- Moving half of the fold joint in a drone's arm; it carries the outer tube.
- Datum: x outward along the straight arm from the pivot's station, y = 0 on the tube's axis, z up.
- Pivot: vertical 6 mm shoulder screw at x = 0, y = -28, between thrust faces 40.1 mm apart. Fold 112 degrees.
- Tube: carbon, 40 outside, 37 bore, starting at x = 7. Motor leads pass through it.
- The fixed half has a half-round nose, radius 23.5, on the side y > -7, ending at x = 59. This part completes that barrel, including its thread (6 mm pitch, 1.8 deep) and its cone from x = 51 (radius 22.4 at the end).
- A lock sleeve covers x = 13 to 71. Its mouth has flutes every 7.5 degrees for a detent.
- Load: 64 N m upward bending at full thrust.
- Outdoors. 18,000 a year.

At 18,000 a year, thread, tube seat and knuckle have to come out of one mould; PA6-GF30 gives the strength. The mould parts on the tube's axis, and two side cores form the tube's seat and the pocket behind the knuckle.

The tube is bonded both ways: over a spigot in its bore and inside the outer shell, with 0.08 mm for the epoxy. Two 3 mm spring pins in blind holes back up the bond. The spigot's 32.3 mm bore passes the leads, with 25 mm left between the pins' bosses.

The knuckle is 39.7 mm tall, which leaves 0.2 mm of play at each end. I estimate that it takes 30 of the 64 N m, so it stands on a web with a 4.2 mm flange at each end, blended into the shell at R4.5. The blend would see about 50 MPa at full thrust, acceptable only for short times and to be tested.

A thin leaf with a tooth, moulded beside the shell, clicks in the sleeve's flutes. The pivot bore is reamed.

CAD program (build123d, mm):

```python
"""Outer hinge."""

import math
from build123d import *

PIVOT_OFFSET = 28
DRAFT, SHUT_OFF = 0.6, 3  # on a wall, and where the halves of a mould shut on each other
SLOPE = math.tan(math.radians(DRAFT))
LEAD_IN = 0.5
SHOULDER_LENGTH = 50
TUBE_D, TUBE_BORE, TUBE_START = 40, 37, 7  # the tube end takes a 40 mm motor clamp
BARREL_R = 23.5
BARREL_END = 59
SPLIT_Y = -7
CONE_START, CONE_END_R = 51, 22.4
PITCH, THREAD_DEPTH, THREAD_ROOT, THREAD_CREST = 6, 1.8, 3.6, 1.4
THREAD_SUNK = 0.8
SHELL_SPREAD = 80
SHELL_THREAD = range(20, 51, PITCH)
SHELL_RUN_OUT = 60  # the last turn is so many degrees shorter
LUG_R = 10
BUSH_LENGTH = 4.3
BUSH_RIM = 0.6
KNUCKLE_R = 7
KNUCKLE_BORE = 6.1
KNUCKLE_FOOT = [(-6.6, -26.5), (6.4, -30), (7.8, -25), (14, -18), (14, 0), (-2.5, 0), (-2.5, -12)]
KNUCKLE_FLANGE, KNUCKLE_FRONT, KNUCKLE_BLEND, KNUCKLE_POCKET_Y = 4.2, 9.2, 4.5, -21.8
PIVOT_PLAY, KNUCKLE_PLAY = 0.05, 0.2
BUSH_SEAT = SHOULDER_LENGTH / 2 - PIVOT_PLAY - BUSH_RIM
KNUCKLE_H = BUSH_SEAT - BUSH_LENGTH - KNUCKLE_PLAY
RING_START, SHELL_START, SHELL_SEAT_END, SPIGOT_END, SPIGOT_BORE, GLUE_GAP = -3, 5.5, 30, 22, 32.3, 0.08
PIN_X = 15
PIN_D = 3
PIN_LENGTH = 6
PIN_SUNK = 0.2
PIN_BOSS_D, PIN_BOSS_FLOOR = 6, 1.2
PIN_FOOT = TUBE_D / 2 - PIN_SUNK - PIN_LENGTH
SLEEVE_R = 30
FLUTE_FLANK = 35
PAWL_X, PAWL_ROOT, PAWL_BACK, PAWL_T, PAWL_TAPER, PAWL_GAP = (12.4, 16.7), -8, 22.1, 1.7, 0.7, 0.9
PAWL_ANGLE, PAWL_R, PAWL_TIP, PAWL_TOOTH = 168.75, 26.3, 0.5, 2.1


def tan(degrees):
    return math.tan(math.radians(degrees))


def inset(points, by):
    """A counter-clockwise polygon with each side moved inward."""
    moved = []
    for a, b, c in zip(points[-1:] + points[:-1], points, points[1:] + points[:1]):
        m, n = (Vector(p[1] - q[1], q[0] - p[0]).normalized() for p, q in ((a, b), (b, c)))
        corner = Vector(b) + (m + n) * (by / (1 + m.dot(n)))
        moved.append((corner.X, corner.Y))
    return moved


def oblong(x0, x1, y0, y1):
    return [(x0, y0), (x1, y0), (x1, y1), (x0, y1)]


def frustum(points, z0, z1, lean=DRAFT, level=None, plane=Plane.XY):
    """A polygon drawn from z0 to z1. It has its size at level (z0 if left out) and narrows toward z1."""
    level, way = z0 if level is None else level, math.copysign(1, z1 - z0)
    foot, head = ([plane.from_local_coords((*p, z)) for p in inset(points, (z - level) * way * tan(lean))] for z in (z0, z1))
    flanks = [[foot[k - 1], foot[k], head[k], head[k - 1]] for k in range(len(points))]
    return Solid(Shell([Face(Wire.make_polygon(corners)) for corners in (foot[::-1], head, *flanks)]))


def peg(d, z0, z1, at=(0, 0), lean=DRAFT, plane=Plane.XY):
    """A boss or core pin from z0, where it is d across, to z1."""
    foot = Plane(plane.from_local_coords((*at, z0)), x_dir=plane.x_dir, z_dir=plane.z_dir * math.copysign(1, z1 - z0))
    if not lean:
        return Solid.make_cylinder(d / 2, abs(z1 - z0), foot)
    return Solid.make_cone(d / 2, d / 2 - abs(z1 - z0) * tan(lean), abs(z1 - z0), foot)


def block(x0, x1, y0, y1, z0, z1):
    return Solid.make_box(abs(x1 - x0), abs(y1 - y0), abs(z1 - z0), Plane((min(x0, x1), min(y0, y1), min(z0, z1))))


def turned(profile, axis=Axis.Z, arc=360):
    """A profile of (radius, height) about z, or of (x, radius) about x."""
    with BuildPart() as part:
        with BuildSketch(Plane.XZ if axis == Axis.Z else Plane.XY):
            Polygon(*profile, align=None)
        revolve(axis=axis, revolution_arc=arc)
    return part.part


def helix_ridge(root_r, crest_r, spread, pitch, root, crest, lean=0):
    """Part of a right-handed thread about z, spread degrees to each side of where it crosses the x axis. lean narrows it toward +z."""
    rise = pitch * spread / 360
    root_r, crest_r = (r + rise * tan(lean) for r in (root_r, crest_r))
    path = Edge.make_helix(pitch, 2 * rise, root_r, angle=-lean)
    section = Face(Wire.make_polygon([(root_r, 0, -root / 2), (crest_r, 0, -crest / 2), (crest_r, 0, crest / 2), (root_r, 0, root / 2)]))
    return Pos(0, 0, -rise) * Rot(0, 0, -spread) * Solid.sweep(section, Wire([path]), is_frenet=True)


def ridge(root_r, crest_r, middle, spread):
    """Part of one turn of the lock thread about x, crossing x = 0 at the angle middle (from +y toward +z)."""
    return Plane.YZ.location * Rot(0, 0, middle) * helix_ridge(root_r, crest_r, spread, PITCH, THREAD_ROOT, THREAD_CREST)


def at_arm(points, angle):
    return [tuple(Vector(p).rotate(Axis.Z, angle))[:2] for p in points]


def barrel(start):
    return turned([(start, 0), (start, BARREL_R), (CONE_START, BARREL_R), (BARREL_END, CONE_END_R), (BARREL_END, 0)], Axis.X)


FAR_SIDE = Plane((0, 0, 0), x_dir=(1, 0, 0), z_dir=(0, 1, 0))


def tube_seat_core():
    """The room for the tube inside the shell."""
    return peg(TUBE_D + 2 * GLUE_GAP, TUBE_START, SHELL_SEAT_END, lean=0, plane=Plane.YZ) + peg(TUBE_D + 2 * GLUE_GAP, SHELL_SEAT_END, 2 * BARREL_END, lean=-DRAFT, plane=Plane.YZ)


def spigot_core(end):
    """The bore of the spigot, from the pins to one of its ends."""
    bosses = [peg(PIN_BOSS_D, side * (PIN_FOOT - PIN_BOSS_FLOOR), side * TUBE_D / 2, (PIN_X, 0), 0) for side in (1, -1)]
    return peg(SPIGOT_BORE, PIN_X, end, lean=-DRAFT, plane=Plane.YZ) - bosses


def knuckle_foot():
    """What carries the knuckle. Its front clears the locked sleeve, and is blended into the shell."""
    blend = (KNUCKLE_FRONT + KNUCKLE_BLEND, BARREL_R)
    with BuildPart() as foot:
        with BuildSketch():
            with BuildLine():
                front = Polyline(blend, (blend[0], 0), (-LUG_R, 0), (-LUG_R, TUBE_D), (KNUCKLE_FRONT - 1, TUBE_D), (KNUCKLE_FRONT, BARREL_R + KNUCKLE_BLEND))
                RadiusArc(front @ 1, blend, -KNUCKLE_BLEND)
            make_face()
        revolve(axis=Axis.X)
        add(frustum(KNUCKLE_FOOT, 0, KNUCKLE_H - LEAD_IN), mode=Mode.INTERSECT)
        split(bisect_by=FAR_SIDE.offset(SPLIT_Y), keep=Keep.BOTTOM)
        mirror(about=Plane.XY)
    return foot.part


def knuckle_pocket():
    """The pocket between the flanges of the knuckle's foot, cored from behind."""
    half = KNUCKLE_H - LEAD_IN - KNUCKLE_FLANGE
    return frustum(oblong(KNUCKLE_POCKET_Y, SPLIT_Y, -half, half), -LUG_R, SHELL_START, level=0, plane=Plane.YZ)


def pawl_notch():
    """The notch in the shell that the pawl stands in."""
    sides = frustum(oblong(PAWL_X[0] - PAWL_GAP, PAWL_X[1] + PAWL_GAP, -SLEEVE_R, 0), PAWL_ROOT, BARREL_R, -SHUT_OFF)
    return sides & frustum(oblong(0, BARREL_END, -TUBE_D, PAWL_GAP - PAWL_BACK), PAWL_ROOT, BARREL_R, -DRAFT)


def pawl_width(z0, z1):
    """The room between the pawl's two sides, which are drafted away from its root."""
    return frustum(oblong(*PAWL_X, -SLEEVE_R, 0), z0, z1, SHUT_OFF, PAWL_ROOT)


def tooth_side(radius, tip, depth):
    """A tooth of the detent on the x axis: two corners at its root, and the two of its tip between them."""
    root = tip / 2 + depth * tan(FLUTE_FLANK)
    return [(radius - depth, -root), (radius, -tip / 2), (radius, tip / 2), (radius - depth, root)]


PAWL_TOOTH_SIDE = at_arm(tooth_side(PAWL_R, PAWL_TIP, PAWL_TOOTH), PAWL_ANGLE)


def pawl():
    """An upright, tapered leaf beside the shell, with a tooth at its tip."""
    top, inside = PAWL_TOOTH_SIDE[0][1], PAWL_GAP + LEAD_IN - PAWL_BACK
    with BuildPart() as leaf:
        with BuildSketch(Plane.YZ.offset(PAWL_X[0])):
            Polygon((inside, PAWL_ROOT), (-PAWL_BACK, PAWL_ROOT), (-PAWL_BACK - PAWL_TAPER, top), *PAWL_TOOTH_SIDE,
                    (-PAWL_BACK - PAWL_T, PAWL_ROOT), (inside, PAWL_ROOT - 1.5 * PAWL_T), align=None)
        extrude(amount=PAWL_X[1] - PAWL_X[0])
        add(pawl_width(PAWL_ROOT, BARREL_R) + pawl_width(PAWL_ROOT, -BARREL_R), mode=Mode.INTERSECT)
    return leaf.part


def outer_hinge_blank():
    """The outer hinge as moulded."""
    pivot, spigot = (0, -PIVOT_OFFSET), TUBE_BORE / 2 - GLUE_GAP
    with BuildPart() as hinge:
        # The threaded shell that completes the nose, and its pawl
        add(barrel(SHELL_START))
        for x in SHELL_THREAD:
            back = SHELL_RUN_OUT / 2 if x == SHELL_THREAD[-1] else 0
            add(Pos(x + PITCH * (90 - back) / 360, 0, 0) * ridge(BARREL_R - THREAD_SUNK, BARREL_R + THREAD_DEPTH, 180 - back, SHELL_SPREAD - back))
        split(bisect_by=FAR_SIDE.offset(SPLIT_Y), keep=Keep.BOTTOM)
        add([block(RING_START, LUG_R + LEAD_IN, -BARREL_R, 0, side * (KNUCKLE_H - LEAD_IN), side * BARREL_R) for side in (1, -1)] + [pawl_notch()], mode=Mode.SUBTRACT)
        add(pawl())
        # Knuckle on its foot, with a lead-in at each end
        add(knuckle_foot())
        for side in (1, -1):
            z = side * (KNUCKLE_H - LEAD_IN)
            add([peg(2 * KNUCKLE_R, 0, z, pivot), peg(2 * KNUCKLE_R - LEAD_IN, z, side * KNUCKLE_H, pivot, 60)])
            add([peg(KNUCKLE_BORE - 0.2, side * KNUCKLE_H, 0, pivot), peg(KNUCKLE_BORE + 2 * LEAD_IN, side * KNUCKLE_H, side * (KNUCKLE_H - 1), pivot, 45)], mode=Mode.SUBTRACT)
        add([knuckle_pocket(), tube_seat_core()], mode=Mode.SUBTRACT)
        # Ring, and the spigot that the tube is bonded to
        ring = turned([(RING_START, 0), (RING_START, TUBE_D / 2 - (TUBE_START - RING_START) * SLOPE), (TUBE_START, TUBE_D / 2), (TUBE_START, spigot), (SPIGOT_END - LEAD_IN, spigot),
                       (SPIGOT_END, spigot - LEAD_IN), (SPIGOT_END, 0)], Axis.X)
        add([ring & frustum(oblong(RING_START, BARREL_END, -TUBE_D, TUBE_D), 0, z) for z in (TUBE_D, -TUBE_D)])
        add([spigot_core(RING_START), spigot_core(SPIGOT_END)], mode=Mode.SUBTRACT)
        add([peg(PIN_D, side * PIN_FOOT, side * TUBE_D / 2, (PIN_X, 0), 0) for side in (1, -1)], mode=Mode.SUBTRACT)
    return hinge.part


with BuildPart() as hinge:
    add(outer_hinge_blank())
    add(peg(KNUCKLE_BORE, -KNUCKLE_H, KNUCKLE_H, (0, -PIVOT_OFFSET), 0), mode=Mode.SUBTRACT)

result = hinge.part
```
